After the magnets are on, a servo rotor has to be balanced by removing metal, and neither magnets nor shaft may be cut. Design the piece that gives up the metal. One goes at each end of the magnets, so 12,000 a year.

It sits on the shaft's ground seat, 31.8 in diameter, against the magnets' end face. The magnets are 32 inside, held on that seat by an elastic adhesive, and 39.6 outside, with a band to 40 that covers only them. The potted winding round it has a 41.5 bore. At the rear the seat runs on for 4 mm at most; in front, the shaft's collar, 36 in diameter, will stand against the ring and be placed to suit your length. Speed is up to 4,500 rpm. It must not short the magnets' field.

Steel beside the magnets would carry flux from pole to pole, so the ring is brass C360, which is also dense and cuts cleanly. It is turned and parted from tube.

The bore is 32, as in the magnets, which leaves 0.1 all round for the same elastic adhesive. The outside is 39.6, level with the magnets, so nothing stands above the band, and nearly 1 mm stays free to the winding. That gives a wall of 3.8.

At 3 long it fits the rear seat with 1 mm to spare and still has enough to cut. The holes are drilled inward from the rim, midway along the ring, because in front the collar covers the end face out to a radius of 18. A hole 2 across and 2.5 deep removes 7.9 mm³, or 0.067 g. With its middle 18.5 from the axis that corrects about 1.2 g mm, and there is room for several. Each leaves 0.5 of brass toward the magnets and the collar, and about 0.7 under the drill's point, so neither magnets nor shaft are touched. Both ends of the bore have a 0.5 chamfer, so either end can go on first.

CAD program (FreeCAD, mm):

```python
"""Balance ring."""

import FreeCAD as App
import Part
from FreeCAD import Vector

LEAD_IN = 0.5
MAGNET_ID = 32
MAGNET_OD = 39.6
BALANCE_L = 3


def turned(profile):
    """A solid of revolution about z from (radius, z) corners."""
    points = [Vector(r, 0, z) for r, z in profile]
    face = Part.Face(Part.makePolygon(points + points[:1]))
    return face.revolve(Vector(0, 0, 0), Vector(0, 0, 1), 360)


bore, rim = MAGNET_ID / 2, MAGNET_OD / 2
balance = turned([(bore + LEAD_IN, 0), (rim, 0), (rim, BALANCE_L), (bore + LEAD_IN, BALANCE_L), (bore, BALANCE_L - LEAD_IN), (bore, LEAD_IN)])

result = balance
Part.show(result)
```
